The tilting head of a rover's camera hangs on a servo horn and turns 90° up and down. The horn's face is 14.5 mm to the +y side of the arm's centre plane, with four M2 threads on a 12 mm circle round the tilt axis. The arm behind is 26 mm high, centred on that axis; its nose reaches 10.5 mm ahead of the axis, with corners rounded to a 6 mm radius. When the camera pans, it swings close past the body's edge, so nothing may stand more than 19 mm out from the centre plane. Inside goes a camera 26 × 26 × 7 mm, whose angled 7 × 3 mm plug enters from the +y side, 8 mm below the camera's middle, stands 5 mm out of the camera's side and sends its lead backward; a lid with four 2.2 mm tapping screws on 27 × 39 mm closes the front. Allow for 100 g of extras and a stalled servo's 0.9 N m, in a dusty hall. Two a year.

Room beside the horn decides the shape: from its face at 14.5 mm to the limit at 19 mm there is 4.5 mm for ear and screws. The ear is 3.5 mm thick and ends flush with the head's side, at 18 mm. Its M2 screws are sunk by 1.9 mm, with 1.6 mm left under them. At stall each carries 0.9 / 0.006 / 4 = 38 N, about 12 MPa on that wall, which PA12 bears. The head is printed from nylon powder.

The body is a 36 × 48 × 10 mm block with a pocket for the camera, 0.25 mm free all round. Its back stands 15 mm ahead of the axis, so at full tilt it clears the 13 mm half-height of the arm by 2 mm. The tightest spot comes on the way, near 57°: there the rounded corners of the arm's nose reach 14.3 mm from the axis, which leaves 0.7 mm. The camera sits 8 mm below the axis. That brings its plug 16 mm down, where an 8 mm notch in the side passes under the ear. The extras have no mounting holes yet.

The part in build123d (millimetres):

```python
"""Camera head."""

from collections import namedtuple
from math import cos, hypot, radians, sin, tan
from build123d import *

SERVO = (34, 20, 23)
HORN_T = 3
HORN_PCD = 12
HEAD_EAR_T = 3.5
HEAD_EAR_WALL = 1.6
HEAD = (36, 48, 10)
HEAD_BACK = 15
HEAD_DROP = 8
CAMERA = (26, 26, 7)
HEAD_SCREWS = (27, 39)
CAMERA_PLUG = (7, 3, 10)
CAMERA_SOCKET_Y = 8
PITCH = {2: 0.4, 2.5: 0.45, 3: 0.5, 4: 0.7, 5: 0.8, 6: 1, 8: 1.25}
TAP_DRILL = {2: 1.6, 2.5: 2.05, 3: 2.5, 4: 3.3, 5: 4.2}
CLEAR = {2: 2.4, 2.5: 2.9, 3: 3.4, 4: 4.5, 5: 5.5}
LEAD_IN = 0.4
Holes = namedtuple("Holes", "face points d depth kind", defaults=["through"])


def grid(w, h, at=(0, 0)):
    return [(at[0] + i * w / 2, at[1] + j * h / 2) for i in (-1, 1) for j in (-1, 1)]


def polar(r, angle):
    return r * cos(radians(angle)), r * sin(radians(angle))


def circle_of(d, count, first=0):
    return [polar(d / 2, first + 360 * k / count) for k in range(count)]


def face_at(origin, out, x=None):
    """A face that looks along out."""
    return Plane(origin, x_dir=x or ((0, 1, 0) if out[0] else (1, 0, 0)), z_dir=out)


def broken(outline):
    """The corners of an outline, with each (r, z, c) chamfered by c."""
    points = []
    for k, (r, z, *c) in enumerate(outline):
        for other in (outline[k - 1], outline[(k + 1) % len(outline)]) if c else ():
            run = hypot(other[0] - r, other[1] - z)
            points.append((r + (other[0] - r) * c[0] / run, z + (other[1] - z) * c[0] / run))
        points += [] if c else [(r, z)]
    return points


def half_section(outline):
    with BuildSketch(Plane.XZ) as section:
        with BuildLine():
            Polyline(broken(outline), close=True)
        make_face()
    return section.sketch


def drill_point(d):
    return d / 2 / tan(radians(59))


def hole_outline(holes):
    r, depth = holes.d / 2, holes.depth
    if holes.kind == "tap":
        core, end = TAP_DRILL[holes.d], depth + 3 * PITCH[holes.d]
        return [(0, 0), (r, 0), (r, -depth), (core / 2, -depth), (core / 2, -end), (0, -end - drill_point(core))]
    if holes.kind == "ream":
        core = round(holes.d - 0.2, 1)
        return [(0, 0), (r, 0), (r, -depth), (core / 2, -depth), (core / 2, -depth - 1), (0, -depth - 1 - drill_point(core))]
    if holes.kind == "seat":
        return [(0, 0), (r + LEAD_IN, 0), (r, -LEAD_IN), (r, -depth), (0, -depth)]
    if holes.kind == "sunk":
        return [(0, 0), (2 * r, 0), (r, -r), (r, -depth), (0, -depth)]
    return [(0, 0), (r, 0), (r, -depth), (0, -depth - drill_point(holes.d) * (holes.kind == "blind"))]


def drilled(*groups):
    """What the drills, taps and boring heads take out."""
    cuts = []
    for holes in groups:
        with BuildPart() as cut:
            revolve(half_section(hole_outline(holes)), Axis.Z)
        cuts += [holes.face.location * Pos(x, y) * cut.part.solid() for x, y in holes.points]
    return cuts


HORN_SPOTS = circle_of(HORN_PCD, 4)
HEAD_FACE = face_at((-HEAD_BACK - HEAD[2], 0, -HEAD_DROP), (-1, 0, 0))
HEAD_EAR_Y = SERVO[2] / 2 + HORN_T

with BuildPart() as head:
    with BuildSketch(HEAD_FACE):
        RectangleRounded(*HEAD[:2], 3)
    extrude(amount=-HEAD[2])
    with BuildSketch(Plane.XZ.offset(-HEAD_EAR_Y)):
        Circle(10)
        Rectangle(HEAD_BACK + HEAD[2] - 2, 20, align=(Align.MAX, Align.CENTER))
    extrude(amount=-HEAD_EAR_T)
    with BuildSketch(HEAD_FACE):
        Rectangle(CAMERA[0] + 0.5, CAMERA[1] + 0.5)
    extrude(amount=-CAMERA[2], mode=Mode.SUBTRACT)
    with BuildSketch(HEAD_FACE):
        with Locations((CAMERA[0] / 2, CAMERA_SOCKET_Y)):
            Rectangle(HEAD[0], CAMERA_PLUG[0] + 1, align=(Align.MIN, Align.CENTER))  # open round the camera's plug
    extrude(amount=-HEAD[2], mode=Mode.SUBTRACT)
    ear = face_at((0, HEAD_EAR_Y + HEAD_EAR_T, 0), (0, 1, 0))
    for holes in (Holes(HEAD_FACE, grid(*HEAD_SCREWS), 1.7, 7, "flat"), Holes(ear, HORN_SPOTS, CLEAR[2], HEAD_EAR_T),
                  Holes(ear, HORN_SPOTS, 4.3, HEAD_EAR_T - HEAD_EAR_WALL, "flat")):
        add(drilled(holes), mode=Mode.SUBTRACT)

result = head.part
```
